- One of six posts from which the battery bay of a drone hangs under its hub.
- Datum: the post's axis, on the bay floor's upper face. The hub's underside is 146 mm higher.
- Hub plate and floor are each 3 mm thick, with a 4.5 mm hole on the axis for an M4 × 10 screw.
- At the four corners an end panel lies flat against the post, 4 mm from the axis. The fixed panel takes M3 × 8 screws at heights of 25 and 121 mm. The one at the other end is the bay's door, with one M3 × 8 thumb screw to each post, at 121 mm.
- The side wall's inner face is 5.5 mm from the axis.
- Batteries and payload weigh 12.2 kg. In a hard landing each post is pulled with about 170 N.
- 720 a year, one type for all six places.

An end panel needs a flat face to lie on, so I take square bar. At 8 mm its face is 4 mm from the axis, where the panel wants it, and it stays 1.5 mm clear of the side wall.

Square bar also makes this a sawing job. The post is cut to 146 mm, then drilled and tapped in a jig. The material is 6061-T6, anodised. A pull of 170 N is about 4 MPa on the section left beside an M3 hole, so strength decides nothing.

Each end has 9 mm of M4 thread, of which the screw uses 7 mm. The two M3 holes at 25 and 121 mm go right through, so a post serves at either end of the bay. They lie 25 mm from either end, so the post can also be turned over. The two middle posts leave these holes empty, and the two at the door use only the upper one.

CAD program (CadQuery, mm):

```python
"""Bay post."""

import cadquery as cq

PITCH = {3: 0.5, 4: 0.7, 5: 0.8, 8: 1.25}
THREAD_L = 9
BAY_H = 146
BAY_POST = 8
DOOR_SCREWS = (25, 121)


def tap(body, face, m, depth):
    """A blind thread, with three pitches of tap drill under it."""
    body = body.faces(face).workplane(origin=(0, 0, 0)).hole(m, depth)
    return (
        body.faces(face)
        .workplane(origin=(0, 0, 0))
        .hole(m - PITCH[m], depth + 3 * PITCH[m])
    )


piece = cq.Workplane("XY").box(BAY_POST, BAY_POST, BAY_H, centered=(True, True, False))
piece = tap(piece, "<Z", 4, THREAD_L)
piece = tap(piece, ">Z", 4, THREAD_L)

door_screws = (
    cq.Workplane("XZ", origin=(0, BAY_POST / 2, 0))
    .pushPoints([(0, z) for z in DOOR_SCREWS])
    .circle(3 / 2)
    .extrude(BAY_POST)
)

result = piece.cut(door_screws)
```
